Two telescoping stays hold the lid of a box easel at any slope. This is the bar that pivots on the lid; it guides and clamps a sliding inner bar.

Datum: the lid pivot, and the box's side face. A 3.5 mm screw forms the pivot and reaches 16 mm into this bar, whose near face lies 5.1 mm from the box. The inner bar is 14 mm wide and lies 1 to 12 mm from the box. It carries an M5 bolt with its rounded nose 30 mm beyond, toward the lid pivot. The bolt is 68 mm from the pivot with the lid shut and 272 mm at full opening, where this bar must stop it. A 15 mm washer and thumb nut clamp from outside with about 1,000 N.

The stay carries 140 N along its length. Shut, a nut passes 14 mm above the pivot line. Make 8,000 a year, for outdoor use.

Friction has to hold 140 N, and wood on wood at 0.4 gives 400 N under the clamp. That points to beech, sawn and routed with the grain along the bar.

The section is 26 x 18 mm. The thickness covers the 16 mm pivot screw, and the width stays 1 mm under the passing nut. A groove 14.5 mm wide and 6.9 deep takes the inner bar with 0.5 mm of play, so the two stay in line. It is open at the free end and stops 20 mm short of the pivot, which leaves full wood around the screw.

A 5.5 mm slot runs through the groove's floor. Its far end meets the bolt at full opening; its near end leaves 8 mm spare, so the lid shuts before the bolt touches. The bar is 350 mm long, which keeps 88 mm of the inner bar in the groove at full stretch. Even across groove and slot, about 300 mm² of wood remains, so the mean stress is under 0.5 MPa. The load enters beside the near face, about 12 mm off the middle of that section, and this bending of 1.7 Nm adds about 2.3 MPa. The peak of nearly 3 MPa is still far below the 100 MPa or so that beech bears in bending.

The model, in OpenSCAD:

```openscad
// Outer stay.

$fn = 96;

PILOT = [[2.2, 1.6], [2.5, 1.8], [3, 2.1], [3.5, 2.5]];  // by screw size
PLAY = 0.5;
WASHER = 0.8;
BOLT_SLOT = 5.5;
HEIGHT = 75;
LID_MOST = 105;
PIVOT_X = 6;
PIVOT_Z = 16;
PLATE_T = 2;
BUSH_L = PLATE_T + 0.3;
STAY_FOOT = [141, 65];  // pivot on the box
STAY_HEAD = [460, -11];  // pivot on the lid
LINK_OFF = 2;
INNER_OFF = 1;
INNER_W = 14;
INNER_T = 11;
STAY_BOLT = 251;
OUTER_L = 350;
OUTER_W = 26;
OUTER_T = 18;
OUTER_NOSE = 20;
OUTER_OFF = LINK_OFF + BUSH_L + WASHER;
EASE = 1.5;
eps = 0.01;

// From the stay's pivot on the box to its pivot on the lid, at that angle of the lid.
function stay_span(angle) =
    let (x = STAY_HEAD[0] - PIVOT_X, z = STAY_HEAD[1] - PIVOT_Z)
    norm([
        PIVOT_X + x * cos(angle) - z * sin(angle) - STAY_FOOT[0],
        HEIGHT + PIVOT_Z + x * sin(angle) + z * cos(angle) - STAY_FOOT[1]
    ]);

STAY_SHUT = stay_span(0);
STAY_MOST = stay_span(LID_MOST);

STAY_GROOVE = INNER_OFF + INNER_T - OUTER_OFF;

top = STAY_BOLT - STAY_SHUT + 8;
low = STAY_BOLT - STAY_MOST;

// centred, length over the round ends
module slot(length, width) {
    hull()
        for (side = [-1, 1])
            translate([side * (length - width) / 2, 0])
                circle(d = width);
}

// bar along x with its long edges rounded
module bar() {
    translate([OUTER_NOSE - OUTER_L, 0, 0])
        rotate([90, 0, 90])
            linear_extrude(height = OUTER_L)
                offset(r = EASE)
                    offset(delta = -EASE)
                        translate([-OUTER_W / 2, 0])
                            square([OUTER_W, OUTER_T]);
}

// from its pivot; the face toward the lid at z = 0
difference() {
    bar();

    // groove for the inner stay
    translate([-OUTER_NOSE - OUTER_L, 0, -eps])
        linear_extrude(height = STAY_GROOVE + eps)
            slot(2 * OUTER_L, INNER_W + PLAY);

    // slot for the bolt
    translate([(top + low) / 2, 0, -eps])
        linear_extrude(height = OUTER_T + 2 * eps)
            slot(top - low + 5, BOLT_SLOT);

    // pilot hole at the pivot
    translate([0, 0, -eps])
        cylinder(d = lookup(3.5, PILOT), h = 16.2 + eps);
}
```
